The door of a spinning wafer rinser has a window that also closes the bowl. An inflatable rubber seal sits in the window's rim.

Depths are from the faceplate's front, positions from the bowl's axis.
- The bowl's bore is 292 mm.
- The door swings on an axis 164 mm to the left and 18.5 mm in front. The window must swing out without touching.
- The seal needs a groove 8 mm wide with a floor 275 mm across, centred 3 mm behind the faceplate. It is fed with 1.3 bar through an M5 elbow from the front, at radius 126 mm, 213° counterclockwise from the right.
- The window's front face lies 9 mm in front. Four M3 screws at ±91, ±91 mm reach 11 mm into it.
- Clear view, 182 mm across.
- Water, nitrogen, dilute peroxide; about 60 °C.
- 200 a year.

The view calls for a clear sheet, the seal for a turned rim. One piece of cast acrylic does both: its faces stay as polished, the disc is routed out, and rim and groove are turned.

It is 20 mm thick: 8 mm in front of the groove, 8 for the groove and a 4 mm land behind. At 1.3 bar the land, 6 mm deep, bends with about 0.9 MPa at its root, which is harmless.

The diameter is 287 mm. As the door swings, the far rear edge, with its 1.5 mm chamfer, comes out to 144.8 mm from the axis; the bore is at 146.

No hole goes through to the bowl. The screw holes stop 6 mm short of the back. The M5 feed is blind too and meets a 2 mm cross-hole from the groove's floor. Acrylic softens not far above this service temperature, so a long hot run must confirm it.

The model, in build123d:

```python
"""Window. The origin is the centre of its front face, 9 mm in front of the faceplate; z points out to the operator, y up."""

from build123d import *

AXIS_Y, AXIS_Z, TILT = 113.5, 1110, 10
DOOR_T = 20
DOOR_SCREW = 91
WINDOW_D, WINDOW_T, WINDOW_OUT = 287, 20, 9
GROOVE_R = 137.5
GROOVE_W = 8
GROOVE_LAND = 4
FEED_R = 126
FEED_ANGLE = 213
FEED_DEPTH = 13
LEAF_T = 3
UP = (0, 0, 1)
RIGHT = (1, 0, 0)
REAR = (0, 1, 0)
UNDER = (Align.CENTER, Align.CENTER, Align.MAX)
SIDES = (-1, 1)
HERE = Location()


def seat(at, out=UP, across=None):
    """A place whose z points along out and whose x along across."""
    return Plane(origin=at, x_dir=across or (REAR if abs(tuple(out)[0]) == 1 else None if tuple(out)[0] else RIGHT), z_dir=out).location


def outline(points, plane=Plane.XY):
    """A closed sketch through corners (u, v) or (u, v, radius)."""
    points = list(points)
    if sum(a[0] * b[1] - a[1] * b[0] for a, b in zip(points, points[1:] + points[:1])) < 0:
        points.reverse()
    with BuildSketch(plane) as sketch:
        Polygon(*[p[:2] for p in points], align=None)
        for p in points:
            if len(p) == 3:
                fillet(sketch.vertices().sort_by_distance((p[0], p[1], 0))[0], p[2])
    return sketch.sketch


def drill(seats, d, depth, place=HERE):
    """Holes from each seat down its axis, in the piece that stands at place."""
    with Locations(*[place.inverse() * s for s in seats]):
        Cylinder(d / 2, depth, align=UNDER, mode=Mode.SUBTRACT)


BOWL = Pos(0, AXIS_Y, AXIS_Z) * Rot(90 - TILT, 0, 0)


def fore(x, v, d):
    """A place in the dryer unit that faces the operator."""
    return BOWL * Pos(x, v, -d)


DOOR_IN = WINDOW_OUT + LEAF_T
WINDOW = fore(0, 0, -WINDOW_OUT)
DOOR_SCREWS = [fore(a * DOOR_SCREW, b * DOOR_SCREW, -DOOR_IN - DOOR_T) for a in SIDES for b in SIDES]
SEAL_FEED = WINDOW * Rot(0, 0, FEED_ANGLE) * Pos(FEED_R, 0, 0)
GROOVE_FEED = Rot(0, 0, FEED_ANGLE) * seat((GROOVE_R, 0, -FEED_DEPTH), RIGHT)

low, high, r = GROOVE_LAND - WINDOW_T, GROOVE_LAND + GROOVE_W - WINDOW_T, WINDOW_D / 2
with BuildPart() as p:
    revolve(outline([(0, -WINDOW_T), (r - 1.5, -WINDOW_T), (r, 1.5 - WINDOW_T), (r, low), (GROOVE_R, low), (GROOVE_R, high), (r, high), (r, 0), (0, 0)], Plane.XZ), Axis.Z)
    drill(DOOR_SCREWS, 3, 37, WINDOW)
    drill([SEAL_FEED], 5, FEED_DEPTH + 2, WINDOW)
    drill([GROOVE_FEED], 2, GROOVE_R - FEED_R)

result = p.part
```
